- Body of a small double-acting cylinder that shuts a crusher's jaw. Distances run along the bore from the base pin's axis.
- Base: a sleeve, 7.03 mm in diameter at its seat, is pressed in from one side; the eye is 7 mm wide.
- Piston: 15 mm diameter, 7 mm long, one O-ring at mid-length, 20.7 mm stroke. Its rear face rests at 10 mm and has a shallow recess, 10 mm across.
- Front: a gland with an M17 × 0.5 thread and a 15.8 mm spigot, sealed at 41.3 mm. Its nose reaches in to 38.2 mm.
- A guide plate, clamped by the gland at 47 mm, must not turn.
- Two hose fittings, M3 with 3 mm of thread, on one side.
- 3 MPa at peak, 530 N. Side walls stand 29 mm apart.
- Outdoors; 300 a year.

Turned brass C360 gives a smooth bore, clean threads and no rust. With 20 mm outside and 15 mm inside, the wall is 2.5 mm and 3 MPa stretches it to only 9 MPa, so fittings set the shape more than pressure does.

At the front port a plain 20 mm body would leave too little thread for the fitting. A 23 mm collar there gives 3.3 mm. The port opens into a 15.8 mm counterbore, so the piston's ring passes it untouched at assembly, then enters the bore over a 20 degree ramp. At full stroke the ring is still in the 15 mm bore.

The rear port is drilled across under the floor and meets a 4 mm hole from the bore. That hole opens into the piston's recess, so the piston can rest on the floor without shutting it. Small milled flats seat both fittings. A tongue on the mouth, 2.5 mm wide and 1 mm high, keeps the guide from turning. The ball end is milled to 7 mm for the eye.

The part in OpenSCAD (millimetres):

```openscad
// Barrel.

$fn = 96;
eps = 0.01;

EDGE = 0.3;                      // lead-in chamfer
RAMP = 20;                       // the slope over which an O-ring is led
SLEEVE_D = 7;
BORE_D = 15;
BARREL_D = 20;
COLLAR_D = 23;
COLLAR = [35, 42];
BALL_R = 6;
BALL_FLATS = 7;
BARREL_FROM = 4.5;
FLOOR_Z = 10;
MOUTH_Z = 47;
GLAND_THREAD = 17;
GLAND_THREAD_Z = 43.5;
GLAND_RELIEF = 1;
GLAND_BORE = 15.8;               // the piston's ring passes the front port in this wider part
GLAND_BORE_Z = 36.8;
RAMP_Z = GLAND_BORE_Z - (GLAND_BORE - BORE_D) / 2 / tan(RAMP);
TONGUE_WIDE = 2.5;               // on the barrel's mouth; it clocks the cover guide
TONGUE_HIGH = 1;
TONGUE_ANGLE = 45;
PORT_THREAD = 3;
PORT_CORE = 2.5;                 // tapping drill
PORT_FLAT = 6;
REAR_PORT = [9.6, 7.6];          // [off the axis, along it]
FRONT_PORT = [11.2, 38.4];
REAR_PORT_TAP = [4, REAR_PORT[0]];    // [thread depth, drilled depth]
FRONT_PORT_TAP = [4.8, 5.8];
FLOOR_HOLE_D = 4;
FLOOR_HOLE_DEEP = 3.2;
DRILL_POINT = 140;
BARREL_CHAMFER = 0.4;

BARREL = [
    for (a = [0 : 3.75 : 90]) [BALL_R * sin(a), -BALL_R * cos(a)],
    [BALL_R, BARREL_FROM],
    [BARREL_D / 2 - BARREL_CHAMFER, BARREL_FROM],
    [BARREL_D / 2, BARREL_FROM + BARREL_CHAMFER],
    [BARREL_D / 2, COLLAR[0] - 1.5],
    [COLLAR_D / 2, COLLAR[0]],
    [COLLAR_D / 2, COLLAR[1]],
    [BARREL_D / 2, COLLAR[1] + 1.5],
    [BARREL_D / 2, MOUTH_Z + TONGUE_HIGH],
    [GLAND_THREAD / 2, MOUTH_Z + TONGUE_HIGH],
    [GLAND_THREAD / 2, GLAND_THREAD_Z - GLAND_RELIEF],
    [GLAND_BORE / 2 + EDGE, GLAND_THREAD_Z - GLAND_RELIEF],
    [GLAND_BORE / 2, GLAND_THREAD_Z - GLAND_RELIEF - EDGE],
    [GLAND_BORE / 2, GLAND_BORE_Z],
    [BORE_D / 2, RAMP_Z],
    [BORE_D / 2, FLOOR_Z],
    [0, FLOOR_Z]
];

// A blind hole down from z = 0, with the drill's point.
module blind(d, deep) {
    tip = deep + d / 2 / tan(DRILL_POINT / 2);
    rotate_extrude()
        polygon([[0, eps], [d / 2, eps], [d / 2, -deep], [0, -tip]]);
}

module tapped(d, core, deep, drilled) {
    blind(core, drilled);
    translate([0, 0, -deep])
        cylinder(d = d, h = deep + eps);
}

// A hole along Y through an eye, with a lead-in on its -Y side.
module sleeve_seat(d, wide, lead) {
    rotate([90, 0, 0])
        rotate_extrude()
            polygon([
                [0, wide / 2 + eps],
                [d / 2 + lead + eps, wide / 2 + eps],
                [d / 2, wide / 2 - lead],
                [d / 2, -wide / 2 - eps],
                [0, -wide / 2 - eps]
            ]);
}

// The strip that holds the barrel's tongue.
module tongue() {
    rotate(TONGUE_ANGLE)
        translate([0, -TONGUE_WIDE / 2])
            square([BARREL_D / 2 + eps, TONGUE_WIDE]);
}

// A flat on the -X side with a tapped hole in it.
module port(place, tap) {
    translate([-place[0], 0, place[1]])
        rotate([0, -90, 0]) {
            translate([-PORT_FLAT / 2, -BARREL_D / 2, 0])
                cube([PORT_FLAT, BARREL_D, 2]);
            tapped(PORT_THREAD, PORT_CORE, tap[0], tap[1]);
        }
}

difference() {
    rotate_extrude()
        polygon(BARREL);

    // the mouth, around the tongue
    translate([0, 0, MOUTH_Z])
        linear_extrude(TONGUE_HIGH + eps)
            difference() {
                circle(BARREL_D);
                tongue();
            }

    // the ball's flats
    for (side = [-1, 1])
        translate([0, side * (BALL_FLATS + BARREL_D) / 2, BARREL_FROM - BARREL_D / 2])
            cube(BARREL_D, center = true);

    sleeve_seat(SLEEVE_D, BALL_FLATS, EDGE);

    translate([0, 0, FLOOR_Z])
        blind(FLOOR_HOLE_D, FLOOR_HOLE_DEEP);

    port(REAR_PORT, REAR_PORT_TAP);
    port(FRONT_PORT, FRONT_PORT_TAP);
}
```
